A micro servo turns a robot's sensor head 90 degrees each way, and this piece links the two. Take the servo's axis as origin, the underside as z = 0, and the front toward -y.

Below is a two-armed plastic horn with M2 holes at x ±12. Its own M2 screw, with a 4 mm head, sits on the axis and has to be reached from above once the head is built.

The sensor's upright plate is 3 mm thick, with its back face at y -11. It has a tongue 16 mm wide that points down, and takes M2 screws from below at x ±14, y -12.5.

The head weighs about 20 g and swings at up to 600 degrees a second. Wires and plugs stand just outside a 30 mm radius from the axis. It is used indoors by children. Make 3,000 a year.

The head is light, so a flat plate is enough: 3 mm acrylic, laser-cut, with no tool to pay for.

It measures 44 × 24.2 mm. Its farthest corner would be 26.7 mm from the axis if square, so it clears the wires at 30 mm.

A notch in the front edge, 16.6 mm wide and 4.2 mm deep, takes the upright plate's tongue with 0.3 mm on each side. The tongue's back rests on the notch's end, which sets the plate square to the foot. The foot reaches 1.2 mm past the plate's front face, so there is material all round the two plate screws at x ±14.

Two 2.2 mm holes at x ±12 match the horn. A 5 mm hole on the axis lets the horn's own screw and its driver through from above, so with the sensor's plug out, the finished head goes on and comes off with one screw.

CAD program (FreeCAD, mm):

```python
"""Head foot. The origin on the pan axis."""

import FreeCAD as App
import Part
from FreeCAD import Vector

ACRYLIC, CUT_PLAY = 3, 0.3                    # play on each side of what sits in a laser-cut opening
ARM_HOLE_X = 12
FOOT_W, FOOT_BACK, FOOT_LIP, FACE_AHEAD = 44, 9, 1.2, 14
TONGUE_W = 16
T_SLOT_X = 14
T_SCREW_Y = -FACE_AHEAD + ACRYLIC / 2

front = -FACE_AHEAD - FOOT_LIP
foot = Part.makeBox(FOOT_W, FOOT_BACK - front, ACRYLIC, Vector(-FOOT_W / 2, front, 0))
corners = [e for e in foot.Edges if abs(e.CenterOfMass.z - ACRYLIC / 2) < 1e-6]
foot = foot.makeFillet(1.5, corners)

notch_w, notch_d = TONGUE_W + 2 * CUT_PLAY, FOOT_LIP + ACRYLIC
cuts = [
    Part.makeBox(notch_w, 2 * notch_d, ACRYLIC, Vector(-notch_w / 2, front - notch_d, 0)),
    Part.makeCylinder(2.5, ACRYLIC),  # way to the horn's screw
]
for i in (-1, 1):
    for x, y in ((T_SLOT_X, T_SCREW_Y), (ARM_HOLE_X, 0)):
        cuts.append(Part.makeCylinder(1.1, ACRYLIC, Vector(i * x, y, 0)))

result = foot.cut(cuts).removeSplitter()
Part.show(result)
```
